The flat side of a patrol rover has three openings for air and access, and needs a cover over them that comes off with a few screws. Measured lengthwise from the rover's middle (front negative) and up from the ground, the openings span -545 to -360, -250 to 195 and 360 to 455 mm, all between heights 435 and 572.

M5 pillars stand out from the side. Three are 45 mm long, at (-570, 525), (-450, 555) and (480, 525); four are 100 mm long, at -275 and 220, each at heights 495 and 545. The cover may reach from -755 to 655 lengthwise and from 380 to 612 in height. It carries no load but its own weight, and meets rain, sun and the odd branch. We build 30 rovers a year, and this is for one side only; the other side gets its mirror image.

A shell almost 1.4 m long, thirty times a year, suits vacuum forming: one simple tool, no press. ABS forms easily and takes paint, which keeps the sun off it.

The pillars give two levels, so the shape is a low flank with a higher bulge in its middle. With a 3 mm wall their faces lie 48 and 103 mm out, and the screws clamp flat plastic against pillar ends. Every side slopes by about 20° or more, so the shell lifts off its tool. The creases are rounded at 12 mm on the flank and 18 mm on the deeper bulge, where the sheet stretches most. Where the bulge rises from the flank, a sheet can't follow a sharp valley and needs a 6 mm radius. The tool fills the shell's inside and is finished with a 12 mm ball cutter, which leaves just that radius; the model keeps the line sharp, about 1 mm off. Ahead of -610 the flank's face tapers inward.

The foot of the slopes runs from about -739 to 631 mm and from 412 to 609 in height, which covers all three openings. The rim stands 1.5 mm off the rover's side, so that the pillars take the clamping and the edge doesn't chafe. Trimming holds only about 1 mm on a formed shell this long, so at 0.3 mm the edge would touch in places.

The same gap all round would choke the air: 1.5 mm along 3 m of rim is 45 cm², for openings of about 900 cm². So the lower rim is trimmed to stand 10 mm off the side from -560 to 490, which gives 105 cm² facing the ground. The edge there still lies below the openings.

Two round holes and five slots are cut after trimming, and let the shell grow. ABS expands about 0.067 mm per metre and kelvin more than the rover's aluminium side, so over the 1050 mm between the end holes 40 K makes 2.8 mm, and round 5.5 mm holes would give 0.5 mm. Only the two holes at -275 are round, and hold the shell in its place. The other five are lengthwise slots of 5.5 x 10 mm, which take the 2 mm that the farthest one moves, with 15 mm washers under screws that are done up just snug.

The model, in CadQuery:

```python
"""Side cover."""

import cadquery as cq

CLEAR = {3: 3.4, 4: 4.5, 5: 5.5, 6: 6.6, 8: 9}  # ISO 273, medium
COVER_WALL, COVER_LOW, COVER_HIGH = 3, 45, 100  # the wall as formed, and the pillars under its two faces
COVER_GAP = 1.5  # trimming holds about 1
COVER_AIR = (-560, 490, 10)  # where the lower rim stands further off, for air: from, to, and how far
COVER_FIXED, COVER_SLOT = -275, 10  # the pair of round holes; the others are slots, as the shell grows more than the rover's side
COVER_PILLARS = ((-570, 525, COVER_LOW), (-450, 555, COVER_LOW), *[(y, z, COVER_HIGH) for y in (-275, 220) for z in (495, 545)], (480, 525, COVER_LOW))


def faceted(facets, inset, radius, skirt):
    """A block that reaches the skirt's depth under z = 0 and is cut back to planes (point, outward normal), each moved in by the inset, with rounded creases."""
    block = cq.Workplane("XY", origin=(0, 0, -25)).box(2000, 2000, 200, centered=(True, True, False))
    for point, normal in facets:
        outside = cq.Workplane(cq.Plane(origin=point, normal=normal)).workplane(offset=-inset).rect(6000, 6000).extrude(3000)
        block = block.cut(outside)
    block = block.edges().filter(lambda edge: edge.Center().z > -24.9).fillet(radius - inset)
    below = cq.Workplane("XY").workplane(offset=-skirt).rect(3000, 3000).extrude(-100)
    return block.cut(below)


def slope(a, b, spread, height):
    """The facet that falls from the edge a to b of a face at that height to z = 0, spread further out on its right."""
    way = (cq.Vector(*b) - cq.Vector(*a)).normalized()
    return (*a, height), (way.y * height, -way.x * height, spread)


def side_cover_form(inset, skirt=-COVER_GAP):
    low, high = COVER_LOW + COVER_WALL, COVER_HIGH + COVER_WALL
    flank = [((0, 0, low), (0, 0, 1)), slope((-735, 512), (-600, 466), 34, low), slope((-600, 462), (500, 462), 44, low), slope((505, 462), (605, 492), 40, low), slope((596, 492), (596, 560), 36, low),
             slope((636, 578), (-460, 578), 32, low), slope((-460, 580), (-735, 560), 42, low), slope((-722, 560), (-722, 512), 18, low), ((-610, 0, low), (-22, 0, 120))]
    bulge = [((0, 0, high), (0, 0, 1)), slope((-350, 468), (250, 468), 62, high), slope((250, 468), (250, 572), 80, high), slope((250, 572), (-350, 572), 37, high), slope((-350, 572), (-350, 468), 95, high)]
    # the valley is sharp here; the tool's 12 mm ball cutter rounds it at 6
    return faceted(flank, inset, 12, skirt).union(faceted(bulge, inset, 18, skirt))


def make_side_cover():
    cover = side_cover_form(0).cut(side_cover_form(COVER_WALL))
    start, end, off = COVER_AIR
    air = (  # through the lower wall only, with round corners against cracks
        cq.Workplane("XZ", origin=((start + end) / 2, 480, 0))
        .placeSketch(cq.Sketch().rect(end - start, 2 * off).vertices().fillet(5))
        .extrude(100)
    )
    round_holes = (
        cq.Workplane("XY")
        .pushPoints([at[:2] for at in COVER_PILLARS if at[0] == COVER_FIXED])
        .circle(CLEAR[5] / 2)
        .extrude(2 * COVER_HIGH)
    )
    slots = (
        cq.Workplane("XY")
        .pushPoints([at[:2] for at in COVER_PILLARS if at[0] != COVER_FIXED])
        .slot2D(COVER_SLOT, CLEAR[5])
        .extrude(2 * COVER_HIGH)
    )
    return cover.cut(air).cut(round_holes).cut(slots)


result = make_side_cover()
```
